The base joins a transfer switch to a flat cabinet plate with four M8 bolts at 400 x 205, from whose middle x and y count; 10,000 are made a year. On its top face, 18 above the plate, stand the switch's end plates, with tenons 3 x 20 at x = -66.5 (which may shift by 1.5) and 201.5 (166.5 on a three-pole version), y = 9; its clamping feet, with M5 screws at x = -72 and 204, y = -55.5 and 73.5 (x = 169 on a three-pole version); two controller stands, with M3 screws at x = -191 and -124, y = ±78; and M5 earth bolts at (203, -75) and (-182, 39). Screws reach 9 below that face, a cable may pull sideways with 351 N at x = 182.5, 128 above the plate, and the parts carried weigh 5.3 kg of the 8 kg allowed in all.

Weight decides the shape. A flat plate 436 x 224 x 5 would weigh 3.8 kg and bring the whole to 9.1 kg. A hat section stamped from 2 mm DC01 weighs 436 x 252 x 2 mm3 x 7.85 g/cm3 = 1.7 kg.

Its raised top leaves 16 mm below the sheet for clinch nuts, and the deepest screw still ends 9 above the cabinet plate. There are holes for eight M5 and four M3 nuts, including the pair for the three-pole version.

The right tenon slot is 3.3 wide and places the switch. The left one is 6 wide, so the stack's length may vary. The three-pole version has its right tenon at x = 166.5, where the end plate would stand 1.8 high on a base without a slot. A further slot, 3.3 x 20.3 at x = 166.5, y = 9, takes this tenon.

The cable pulls only 17.5 from the right-hand bolts along x, so one of them takes nearly all of 351 N x 128 / 205 = 219 N, 12.5 from the upright wall. From the bolt's head, 13 across, the load spreads at 45 degrees over 37 mm of flange, as far as the base's end. The flange bends at 219 x 12.5 / 24.7 mm3 = 111 MPa, and DC01 can be counted on for 140.

Powder coating protects the steel, and is masked where the earth bolts need bare metal.

The part in build123d (millimetres):

```python
"""Base. The middle of its four cabinet bolts lies at x = -60, y = -9, and the cabinet plate at z = 0."""

from math import radians, tan
from build123d import *

DRAFT = 0.5
BASE_X, BASE_Y = -60, -9
BASE_L, BASE_W, BASE_TOP_W, BASE_H = 436, 224, 180, 18
BASE_T, BASE_BEND_R, BASE_CORNER = 2, 1.5, 6
BASE_HOLE, BASE_HOLE_PITCH = 9, (400, 205)  # for M8 cabinet bolts
CLINCH = {3: (4.2, 6.3, 1.5), 5: (6.4, 8.7, 2)}  # shank, body and height of the clinch nuts
EARTH_AT = (143, -84)
BOND_AT = (-242, 30)  # where the 24 V side is earthed
STAND_SCREW_PITCH = (67, 156)
FOOT_XS, FOOT_SCREW_Y = (-132, 144), 64.5
PITCH = 35
POLES = 4
END_TENON, END_TENON_PLAY, STACK_PLAY = (3, 20, 1.8), 0.15, 1.5  # the right tenon places the switch on the base; the left one's slot allows for the stack's length
MECH_W = 43
CASE_X = (-125, -MECH_W)
CTL_X = -217.5
CUT = Mode.SUBTRACT


def both(half):
    return (-half, half)


def wider(span, margin):
    return (min(span) - margin, max(span) + margin)


def square_to(axis, at=0):
    """The sketch plane across an axis; its coordinates are (y, z), (x, z) or (x, y)."""
    return {"x": Plane.YZ.offset(at), "y": Plane.XZ.offset(-at), "z": Plane.XY.offset(at)}[axis]


def patch(u, v, mode=Mode.ADD):
    """Draws a rectangle over two spans."""
    with Locations((sum(u) / 2, sum(v) / 2)):
        Rectangle(abs(u[1] - u[0]), abs(v[1] - v[0]), mode=mode)


def bent_section(points, thickness, radius):
    """The section of a bent sheet, from its middle line and inner bend radius."""
    with BuildSketch(mode=Mode.PRIVATE) as section:
        with BuildLine():
            FilletPolyline(*points, radius=radius + thickness / 2)
        trace(line_width=thickness)
    return section.sketch


def pad(sketch, axis, span, mode=Mode.ADD, taper=0, radius=0):
    """An extruded sketch."""
    length, solids = span[1] - span[0], []
    for face in sketch.faces():
        with BuildPart(mode=Mode.PRIVATE) as feature:
            extrude(face, abs(length), dir=(0, 0, 1))
            if taper:
                draft(feature.faces().filter_by(Plane.XY, reverse=True), Plane.XY, taper)
            if radius:
                fillet(feature.edges().group_by(Axis.Z)[-1], radius)
            if (length < 0) != (axis == "y"):
                mirror(about=Plane.XY, mode=Mode.REPLACE)
        solids.append(square_to(axis, span[0]) * feature.part)
    add(solids, mode=mode)


def block(x, y, z, mode=Mode.ADD, pull=None, taper=DRAFT):
    """An extruded rectangle over three spans; it is drafted if a pull is named, and a negative taper widens it."""
    spans = {"x": x, "y": y, "z": z}
    span = spans.pop(pull or "z")
    flare = abs(span[1] - span[0]) * tan(radians(max(-taper, 0)))
    with BuildSketch(mode=Mode.PRIVATE) as section:
        patch(*[wider(side, flare) for side in spans.values()])
    pad(section.sketch, pull or "z", span[::-1] if flare else span, mode, abs(taper) if pull else 0)


STAND_SCREWS = [(CTL_X + x, BASE_Y + y) for y in both(STAND_SCREW_PITCH[1] / 2) for x in both(STAND_SCREW_PITCH[0] / 2)]
FOOT_SCREWS = [(x, y) for y in both(FOOT_SCREW_Y) for x in FOOT_XS]
TENON_SLOTS = [(wider((x, x + way * END_TENON[0]), play), both(END_TENON[1] / 2 + END_TENON_PLAY)) for x, way, play in ((CASE_X[0], -1, STACK_PLAY), (POLES * PITCH, 1, END_TENON_PLAY), ((POLES - 1) * PITCH, 1, END_TENON_PLAY))]  # the last is for the three-pole switch
SPARE_NUTS = [(FOOT_XS[1] - PITCH, y) for y in both(FOOT_SCREW_Y)]  # for the feet of the three-pole switch
BASE_NUTS = [*FOOT_SCREWS, *SPARE_NUTS, EARTH_AT, BOND_AT]

top, side, low = BASE_H - BASE_T / 2, (BASE_TOP_W - BASE_T) / 2, BASE_T / 2
hat = [(-BASE_W / 2, low), (-side, low), (-side, top), (side, top), (side, low), (BASE_W / 2, low)]
with BuildPart() as base:
    with BuildSketch(Plane.YZ.offset(BASE_X)), Locations((BASE_Y, 0)):
        add(bent_section(hat, BASE_T, BASE_BEND_R))
    extrude(amount=BASE_L / 2, both=True)
    with BuildSketch():
        with Locations((BASE_X, BASE_Y)):
            RectangleRounded(BASE_L, BASE_W, BASE_CORNER)
            with GridLocations(*BASE_HOLE_PITCH, 2, 2):
                Circle(BASE_HOLE / 2, mode=CUT)
    extrude(amount=BASE_H, mode=Mode.INTERSECT)
    with Locations(*STAND_SCREWS):
        Hole(CLINCH[3][0] / 2)
    with Locations(*BASE_NUTS):
        Hole(CLINCH[5][0] / 2)
    for slot in TENON_SLOTS:
        block(*slot, (BASE_H - BASE_T, BASE_H), CUT)

result = base.part
```
